We need a spacer that joins the base plate to the bridge over a caster. Two stand under each bridge, four bridges to a robot, so 1,200 a year.

Take the top of the steel base plate as datum. The bridge's underside is 53.5 mm above it. Both the plate and the bridge have 6.6 mm holes for M6 screws, which enter from outside; they reach 11 mm past the plate and 10 mm past the bridge. The two posts of a pair stand 132 mm apart, with the caster swivelling between them in an opening 112 mm wide, so nothing may come closer than 56 mm to the caster's axis.

The bridge rests on the caster, and the base plate hangs from it by the posts. Each post is pulled with up to 175 N, and takes a bending moment of 4.1 N m at its top when the caster is pushed sideways. It is used indoors and hidden. All posts must match in length, since they level the robot.

Length is what matters here, and at 1,200 a year the cycle should be short. I use 14 mm bright aluminium bar as it comes, so the lathe only faces, chamfers and taps it. The outside is never turned.

The opening's edge is 10 mm from the post's axis, so anything under 20 mm across would fit. At 14 mm the post stays 3 mm clear of the edge and still gives the screws a broad face to clamp. The bending stress is 4,100 N mm over about 260 mm³, or 16 MPa, and the pull adds 175 N over about 126 mm², or 1.4 MPa, which is small for 6061-T6. The pull also goes through the M6 screws, where it is 9 MPa over their 20.1 mm².

Both ends are alike, so the post can't be fitted upside down. Each has M6 threads 15 mm deep, more than either screw needs. With the core holes 18 mm deep, 17.5 mm of solid bar remains between them. The 0.5 mm chamfers keep burrs off the outer edges of the two faces that set the height. The tap raises a burr at the mouth of each thread that could hold the post off its seat, so both mouths are countersunk to 6.5 mm across. That is just inside the 6.6 mm holes in the plate and the bridge, so the screws lose none of the face they clamp.

The part in build123d (millimetres):

```python
"""Caster post."""

from build123d import *

WALL = 3.5
RING_Z0 = 19
RING_PLAY = 1
PITCH = {3: 0.5, 4: 0.7, 5: 0.8, 6: 1, 8: 1.25, 10: 1.5}
LEAD_IN = 0.5  # chamfer round the outside of both ends
BASE_T = 5
BASE_Z = RING_Z0 + WALL + RING_PLAY
FLOOR_Z = BASE_Z + BASE_T
CASTER_H = 82
POST_D = 14
POST_THREAD = 15
MOUTH_D = 6.5  # countersink of both threads, which keeps the tap's burr below the face
CASTER_POST_L = CASTER_H - FLOOR_Z
LOW = (Align.CENTER, Align.CENTER, Align.MIN)
HIGH = (Align.CENTER, Align.CENTER, Align.MAX)
UP, DOWN = (0, 0, 1), (0, 0, -1)


def facing(point, way=UP):
    """A place whose z points the given way."""
    return Plane(point, z_dir=way).location


def bore(places, d, depth):
    with Locations(*places):
        Cylinder(d / 2, depth, align=HIGH, mode=Mode.SUBTRACT)


def core_depth(d, depth):
    return depth + 3 * PITCH[d]


def tap(places, d, depth):
    """Blind threads, with the core hole beyond them."""
    bore(places, d, depth)
    bore(places, d - PITCH[d], core_depth(d, depth))


with BuildPart() as post:
    Cylinder(POST_D / 2, CASTER_POST_L, align=LOW)
    chamfer(post.edges().filter_by(GeomType.CIRCLE), LEAD_IN)
    ends = [facing((0, 0, 0), DOWN), facing((0, 0, CASTER_POST_L))]
    tap(ends, 6, POST_THREAD)
    with Locations(*ends):
        Cone(MOUTH_D / 2 - 1, MOUTH_D / 2, 1, align=HIGH, mode=Mode.SUBTRACT)  # 90 degrees

result = post.part
```
